- Cuts 6.35 mm round holes in mild steel 6.35 mm thick, at 44 kN and up to 60 strokes a minute.
- Heights are from the cutting face.
- Ram: a hardened flat plate that pushes on the top at 123.8 mm. Nothing is fastened to it.
- Guide: 11.11 mm bore. The punch slides up to 23.8 mm down in it.
- Stop: a 2.5 mm wire fixed in the guide, crossing 5.2 mm beside the axis, 47.6 mm up when the punch is at rest. It must end the upward travel and allow the whole slide.
- Lifting head: hangs on a split ring of 2 mm wire, centre-line radius 5.84 mm, 5.5 mm under the top. It pulls up with as much as 4.07 kN.
- Die hole: 7.45 mm.
- 4 mm of regrinding on the tip.
- A wearing part: 1,000 a year with new units, spares extra.

The tip carries 44,000 / 30.9 = 1,425 MPa at its thinnest, so the steel is M2 at 62 HRC. The top 16 mm is drawn back to 50 HRC, because the ram strikes it and the ring's groove is there.

The punch is turned from bar and ground, with an 11.08 mm shank. The 6.35 mm tip is 19 mm long, enough for the stock and the regrinding. It narrows by 0.04 mm a side toward the back, which eases stripping. A 12 mm radius leads it into the shank without a notch at the thin end.

The groove is as round as the wire and 0.7 mm deep, so the ring beds in it and leaves no sharp notch.

A flat 3.6 mm from the axis lets the stop wire past. It runs up to 72.7 mm, the full slide. At its foot a 45° ramp meets the wire and ends the rise.

CAD program (build123d, mm):

```python
"""Punch. Origin on the cutting face."""

from math import sqrt
from build123d import *

IN = 25.4
PLAY = 0.03
EDGE = 0.5
DIE_Z = 3.5 * IN
TIP_D = 1 / 4 * IN
FEED_GAP, GUIDE_L = 7 / 16 * IN, 33 / 16 * IN
COLLAR_H = 1 / 4 * IN
PIN_D = 2.5
PIN_Y = 5.2
SHANK_D, PUNCH_L = 7 / 16 * IN, 4.875 * IN
OPEN_HEIGHT = 9.125 * IN
LEAST_SHUT = 8.1875 * IN
DRY_STROKE = OPEN_HEIGHT - LEAST_SHUT - FEED_GAP  # of the punch in the guide, with no work
TRAVEL = DRY_STROKE + FEED_GAP
TIP_L, BACK_TAPER, BLEND_L, BLEND_R = 19, 0.04, 7, 12  # the taper, a side, eases stripping
PUNCH_FLAT, FLAT_R = 3.6, 0.03 * IN
RING_POCKET = 13.9  # too narrow for the ring's halves to leave their groove
RING_PLAY = 0.22  # across the ring, as groove and pocket are hardened and not ground
RING_WIRE = 2
RING_DOWN = 5.5
RING_R = (RING_POCKET - RING_PLAY - RING_WIRE) / 2
GUIDE_Z = DIE_Z + FEED_GAP
TIP_Z = OPEN_HEIGHT - PUNCH_L
COLLAR_Z = GUIDE_Z + GUIDE_L
PIN_Z = COLLAR_Z + COLLAR_H / 2
FLAT_FOOT = PIN_Z - TIP_Z + PIN_Y - PUNCH_FLAT - PIN_D / sqrt(2)  # where the punch's flat turns into its 45 degree ramp, over the tip
FLAT_TOP = PIN_Z - TIP_Z + PIN_D / 2 + TRAVEL

shank, tip, neck = (SHANK_D - PLAY) / 2, TIP_D / 2, (TIP_D / 2 - BACK_TAPER, TIP_L)
with BuildPart() as punch:
    with BuildSketch(Plane.XZ):
        with BuildLine():
            Polyline(neck, (tip, 0), (0, 0), (0, PUNCH_L), (shank - EDGE, PUNCH_L), (shank, PUNCH_L - EDGE), (shank, TIP_L + BLEND_L))
            RadiusArc(neck, (shank, TIP_L + BLEND_L), BLEND_R)
        make_face()
        with Locations((RING_R, PUNCH_L - RING_DOWN)):
            Circle(RING_WIRE / 2, mode=Mode.SUBTRACT)
    revolve(axis=Axis.Z)
    with BuildSketch(Plane.YZ) as flat:  # for the retainer pin, which bears on the middle of the ramp
        Polygon((PUNCH_FLAT, FLAT_FOOT), (PUNCH_FLAT + shank, FLAT_FOOT - shank), (PUNCH_FLAT + shank, FLAT_TOP),
                (PUNCH_FLAT, FLAT_TOP), align=None)
        fillet(flat.vertices().group_by(Axis.X)[0], FLAT_R)
    extrude(amount=SHANK_D, both=True, mode=Mode.SUBTRACT)

result = punch.part
```
